This link tilts in a robot's forearm fork and holds the motor that turns the tool. Datum: the wrist centre; y along the tilt axis, tool toward −x, z up, mm.

- Fork: cheeks at y ±30.5. Room behind the axis to radius 50, and to 54.4 between y −30.5 and −18.5.
- Drive hub on the −y side: 44 diameter, end face at y −25, eight M4 threads on a 25 circle, the first 22.5° from the x axis, a 3 mm dowel at z 17. Its screws can only come from inside the wrist.
- Idle bearing on the +y side: outer ring 44 × 5, between y 24 and y 29. The motor's leads leave through its middle.
- Tool motor: 40 square and 55 long, inserted from the front.
- Motor neck on the plane x −31: 59 diameter; four M3 on a 49 circle, on the y and z axes; 3 mm dowels at (y, z) (−6, 24.5) and (6, −24.5).
- Zero pin: 5 mm, along y at x −34, z −33, from the −y cheek.
- Collision: 35 N m about y, 24 N m about x.
- 200 a year.

A box for a motor inside a rounded drum is a natural casting. A356 keeps the end of the arm light, and at this volume a sand mould is the cheap way to it. Both sides and the front are milled.

The body is 58 mm wide, 1.5 mm clear of each cheek, and has a drum radius of 38 mm. The motor's pocket is 42 mm square and 56.5 mm deep, leaving 1 mm round the motor.

On the drive side a 44 mm bore goes down to the hub's face and leaves a 4 mm floor. The eight M4 screws are countersunk into it from the pocket, so that the motor clears their heads. Friction carries the collision: 35/(8×0.15×0.0125) = 2.3 kN per screw, well within a 12.9 M4.

The idle side has a pressed seat for the bearing and a 40.5 mm opening behind it for the leads. A small tab at the lower front carries the zero pin's hole and swings through the deeper room on that side. As cast, its tip reaches radius 53.6 mm, only 0.8 mm short of the forearm, and a sand casting can be out by as much: the tip is milled to radius 53 mm, which leaves 1.4 mm to the forearm and 3.1 mm round the hole. The gap between the tab's back and the round seat of the neck would lock the pattern in a mould parted at y 0, so a small sand core forms it.

CAD program (build123d, mm):

```python
"""Wrist body."""

import functools
import math
from collections import namedtuple
from build123d import *

PRESS = 0.02  # by which the idle bearing's seat is smaller than its outer ring
LEAD = 0.5  # lead-in chamfer
DRAFT = math.tan(math.radians(1.5))
PITCH = {3: 0.5, 4: 0.7, 5: 0.8, 6: 1}
CLEARANCE = {3: 3.4, 4: 4.5, 5: 5.5}
SINK_D = {CLEARANCE[3]: 6.8, CLEARANCE[4]: 9.1}  # for ISO 10642, by the hole
PIN_D = 3
PIN_LEAD = 0.3
MARK_WIDTH = 2.5  # width of a zero notch; this part has none


def circle_of(count, d, start=0):
    return [(d / 2 * math.cos(a), d / 2 * math.sin(a)) for a in (math.radians(start + 360 * k / count) for k in range(count))]


def rounded(u0, v0, u1, v1, r):
    """The ring of a rectangle with round corners."""
    return [(u0 + r, v0 + r, r), (u1 - r, v0 + r, r), (u1 - r, v1 - r, r), (u0 + r, v1 - r, r)]


def grown(ring, by):
    return [(u, v, r + by) for u, v, r in ring]


def toward(at, angle, along, across=0):
    c, s = math.cos(math.radians(angle)), math.sin(math.radians(angle))
    return at[0] + along * c - across * s, at[1] + along * s + across * c


ZERO_HOLE = 5
FORE_SEAM = 40
WRIST_LUG = (-34, -33)
WRIST_HALF, WRIST_R, WRIST_FRONT, WRIST_NOSE_D = 29, 38, -31, 59
Frame = namedtuple("Frame", "side corner flange circle screw screws spigot shaft shaft_length key brake encoder step")
FRAME_60 = Frame(60, 6, 7, 70, 5, 4, 50, 14, 30, 5, 26, 22, 12)
FRAME_40 = Frame(40, 5, 5, 46, 4, 2, 30, 8, 20, 3, 20, 16, 10)
J6_SHAFT = 14.5
Motor = namedtuple("Motor", "frame length braked grams")
MOTORS = {400: Motor(FRAME_60, 112, True, 1750), 200: Motor(FRAME_60, 98, True, 1350), 100: Motor(FRAME_40, 86, True, 700), 50: Motor(FRAME_40._replace(shaft_length=J6_SHAFT), 55, False, 380)}
Cup = namedtuple("Cup", "d flange holes body body_length out length recess out_holes out_screw out_depth pin")
CUP_J6 = Cup(55, 23, circle_of(4, 49), 55, 23, 31, 25, 36, circle_of(4, 19), 4, 8, circle_of(4, 20, 45)[:1])
SET_LENGTH = 11
BEARINGS = {"6806": (30, 42, 7), "6902": (15, 28, 7), "6802": (15, 24, 5), "6800": (10, 19, 5), "6700": (10, 15, 4), "684": (4, 9, 4),
            "6812": (60, 78, 10), "6810": (50, 65, 7), "6809": (45, 58, 7), "6708": (40, 50, 6), "6707": (35, 44, 5)}


def tangents(ring):
    """For each circle of a ring: the points where the outline meets it, lies midway on it, and leaves it."""
    normals = []
    for (ax, az, ar), (bx, bz, br) in zip(ring, ring[1:] + ring[:1]):
        normals.append(math.atan2(bz - az, bx - ax) - math.acos((ar - br) / math.hypot(bx - ax, bz - az)))
    arcs = []
    for (x, z, r), come, go in zip(ring, normals[-1:] + normals, normals):
        turn = (go - come) % math.tau if r > 0 else -((come - go) % math.tau)
        arcs.append([(x + r * math.cos(come + turn * t), z + r * math.sin(come + turn * t)) for t in (0, 0.5, 1)])
    return arcs


def outline(ring, y=None):
    """The wire of a ring: in the XY plane, or upright at y."""
    arcs = [[Vector(u, v) if y is None else Vector(u, y, v) for u, v in arc] for arc in tangents(ring)]
    return Wire([edge for arc, after in zip(arcs, arcs[1:] + arcs[:1]) for edge in (Edge.make_three_point_arc(*arc), Edge.make_line(arc[2], after[0]))])


def slab(ring, z0, z1, plane=Plane.XY):
    return Solid.extrude(plane.offset(z0) * Face(outline(ring)), plane.z_dir * (z1 - z0))


def drafted(ring, half, near=None):
    """A ring at both sides, growing toward the parting in the middle; with near, on one side only, from half in to near."""
    if near is not None:
        return Solid.make_loft([outline(ring, half), outline(grown(ring, abs(half - near) * DRAFT), near)], ruled=True)
    return Solid.make_loft([outline(ring, -half), outline(grown(ring, half * DRAFT), 0), outline(ring, half)], ruled=True)


def turned(profile, plane=Plane.XY):
    """A solid of revolution about the plane's normal, from (diameter, height) points."""
    return plane * Solid.revolve(Face(Wire.make_polygon([(d / 2, 0, z) for d, z in profile])), 360, Axis.Z)


def block(x0, x1, y0, y1, z0, z1):
    return Solid.make_box(abs(x1 - x0), abs(y1 - y0), abs(z1 - z0), Plane((min(x0, x1), min(y0, y1), min(z0, z1))))


def post(d, z0, z1, u=0, v=0, plane=Plane.XY):
    return plane * Solid.make_cylinder(d / 2, abs(z1 - z0), Plane((u, v, min(z0, z1))))


def beside(y, x=0, z=0):
    """A face that looks out to the drive side (y < 0) or to the cable side; u is x, and v is z or -z."""
    return Plane((x, y, z), x_dir=(1, 0, 0), z_dir=(0, math.copysign(1, y), 0))


def behind(x, z=0):
    """A face that looks to the rear; u is y, v is z."""
    return Plane((x, 0, z), x_dir=(0, 1, 0), z_dir=(1, 0, 0))


def ahead(x, z=0):
    """A face that looks forward; u is y, v is -z."""
    return Plane((x, 0, z), x_dir=(0, 1, 0), z_dir=(-1, 0, 0))


def flipped(points):
    """The same places, seen from the other side."""
    return [(u, -v) for u, v, *_ in points]


Bore = namedtuple("Bore", "face steps")  # steps of (diameter, depth), each with a lead-in
Taps = namedtuple("Taps", "face spots d depth through", defaults=[False])
Drills = namedtuple("Drills", "face spots d depth head", defaults=[None])  # head: (diameter, depth) of a counterbore, or "sunk"
Reams = namedtuple("Reams", "face spots d depth through lead", defaults=[False, PIN_LEAD])
Pocket = namedtuple("Pocket", "face ring depth")
Slot = namedtuple("Slot", "face ends d depth")  # for a second dowel: as wide as the pin, with a lead-in
Notch = namedtuple("Notch", "face angle floor depth")  # a zero mark in a rim: its way and its floor from the face's origin
Groove = namedtuple("Groove", "face bore")  # round the face's origin, for an O-ring of this bore, which lies against its outer wall
FACE_CORD, FACE_GROOVE = 1, (0.75, 1.5)  # that O-ring's cord; its groove: depth, width
POINT = math.tan(math.radians(20)) / 2  # a drill's point, by its diameter


def notch_ends(cut):
    return [toward((0, 0), cut.angle, cut.floor + MARK_WIDTH / 2 + out) for out in (4, 0)]


def groove_walls(cut):
    outside = cut.bore + 2 * FACE_CORD
    return outside, outside - 2 * FACE_GROOVE[1]


def cutter(cut):
    """The solids that a feature takes away."""
    if isinstance(cut, Groove):
        return [cut.face * tube(*groove_walls(cut), -FACE_GROOVE[0], 0)]
    if isinstance(cut, Pocket):
        return [slab(cut.ring, -cut.depth, 1, cut.face)]
    if isinstance(cut, Slot):
        levels = ((-cut.depth, 0), (-PIN_LEAD, 0), (0, PIN_LEAD))
        return [Solid.make_loft([cut.face.offset(z) * outline([(*end, cut.d / 2 + by) for end in cut.ends]) for z, by in levels], ruled=True)]
    if isinstance(cut, Notch):
        return [slab([(*end, MARK_WIDTH / 2) for end in notch_ends(cut)], -cut.depth, 1, cut.face)]
    if isinstance(cut, Bore):
        profile, top = [(0, 0)], 0
        for d, depth in cut.steps:
            profile += [(d + 2 * LEAD, -top), (d, -top - LEAD), (d, -depth)]
            top = depth
        return [turned([*profile, (0, -top)], cut.face)]
    d, depth = cut.d, cut.depth
    if isinstance(cut, Drills):
        head = [(d, 0)] if not cut.head else [(SINK_D[d] + 1, 0.5), (d, (d - SINK_D[d]) / 2)] if cut.head == "sunk" else [(cut.head[0], 0), (cut.head[0], -cut.head[1]), (d, -cut.head[1])]
        profile = [*head, (d, -depth), (0, -depth)]
    elif cut.through:
        profile = [(d, 0), (d, -depth), (0, -depth)]
    else:
        core, deeper = (d - PITCH[d], depth + 2 * PITCH[d]) if isinstance(cut, Taps) else (d - 0.2, depth + 0.6)
        profile = [(d, 0), (d, -depth), (core, -depth), (core, -deeper), (0, -deeper - core * POINT)]
    if isinstance(cut, Reams) and cut.lead:
        profile[:1] = [(d + 2 * cut.lead, 0), (d, -cut.lead)]
    hole = turned([(0, profile[0][1]), *profile])
    return [cut.face.location * Pos(u, v) * hole for u, v in cut.spots]


def machine(cuts):
    """Cuts the features out of the part that is being built."""
    for kinds in ((Pocket, Slot, Notch, Groove), (Bore,), (Taps, Reams), (Drills,)):
        if solids := [solid for cut in cuts if isinstance(cut, kinds) for solid in cutter(cut)]:
            add(solids, mode=Mode.SUBTRACT)


J5_ADAPTER_T = 5
J5_RING_Z = 1 - J5_ADAPTER_T
J5_HUB_D, J5_HUB_FLOOR, J5_HUB_HOLES, J5_HUB_PIN = 44, 5, circle_of(8, 25, 22.5), [(0, 17)]
J5_CUP_Z = J5_RING_Z - SET_LENGTH
J5_HUB_Z = J5_CUP_Z - J5_HUB_FLOOR
NECK_DOWELS = [(-6, -24.5), (6, 24.5)]


def bearing_seat(bearing, depth):
    _, outside, width = BEARINGS[bearing]
    return [(outside - PRESS, width), (outside - width * 0.7, depth)]


J5_OUT_Y = FORE_SEAM + J5_ADAPTER_T + J5_HUB_Z
WRIST_POCKET = FRAME_40.side / 2 + 1
J5_INSIDE = Plane((0, -WRIST_POCKET, 0), x_dir=(1, 0, 0), z_dir=(0, 1, 0))
WRIST_CUTS = [
    Pocket(ahead(WRIST_FRONT), rounded(-WRIST_POCKET, -WRIST_POCKET, WRIST_POCKET, WRIST_POCKET, 6.5), MOTORS[50].length + 1.5),
    Taps(ahead(WRIST_FRONT), CUP_J6.holes, 3, 6.5),
    Reams(ahead(WRIST_FRONT), NECK_DOWELS, PIN_D, 4.5),
    Bore(beside(-WRIST_HALF), [(J5_HUB_D, WRIST_HALF - J5_OUT_Y)]),
    Reams(beside(-J5_OUT_Y), J5_HUB_PIN, PIN_D, J5_OUT_Y - WRIST_POCKET + 2, True),
    Reams(beside(-WRIST_HALF), [WRIST_LUG], ZERO_HOLE, 9, True),
    Bore(beside(WRIST_HALF), bearing_seat("6707", WRIST_HALF - WRIST_POCKET + 4)),
    Drills(J5_INSIDE, flipped(J5_HUB_HOLES), CLEARANCE[4], J5_OUT_Y - WRIST_POCKET, "sunk")]
WRIST_FACE_D, WRIST_FLAT = WRIST_NOSE_D + 1, 24  # the seat of the neck; the front is flat down to the zeroing tab
WRIST_TAB = [(*WRIST_LUG, 6), (-16, -30, 3), (-32, -16, 3)]  # a small sand core forms the gap between its back and the neck's seat
WRIST_TIP_R = 53  # the tab's tip is milled to this radius about the tilt axis, to clear the forearm


@functools.cache
def wrist_skin(stock=0):
    half = WRIST_HALF + stock
    with BuildPart() as skin:
        add(turned([(0, -half), (2 * WRIST_R - 1.6, -half), (2 * WRIST_R, 0), (2 * WRIST_R - 1.6, half), (0, half)],
                   Plane((0, 0, 0), x_dir=(0, 0, 1), z_dir=(0, 1, 0))))
        nose = turned([(0, WRIST_FRONT - 4), (WRIST_NOSE_D - 1.2, WRIST_FRONT - 4), (WRIST_NOSE_D + 4.5, -16), (0, -16)], behind(0))
        add(nose & block(-60, 0, -half, half, -50, 50))
        add(drafted(WRIST_TAB, -half, -20))
    return skin.part


def tube(outside, inside, z0, z1):
    return turned([(inside, z0), (outside, z0), (outside, z1), (inside, z1)])


with BuildPart() as wrist:
    add(wrist_skin())
    add(block(WRIST_FRONT - WRIST_R, WRIST_FRONT, -WRIST_R, WRIST_R, -WRIST_FLAT, WRIST_R), mode=Mode.SUBTRACT)
    add(post(WRIST_FACE_D, 0, WRIST_R, plane=ahead(WRIST_FRONT)), mode=Mode.SUBTRACT)
    add(beside(-WRIST_HALF) * tube(2 * WRIST_TIP_R + 10, 2 * WRIST_TIP_R, -10, 1), mode=Mode.SUBTRACT)
    machine(WRIST_CUTS)

result = wrist.part
```
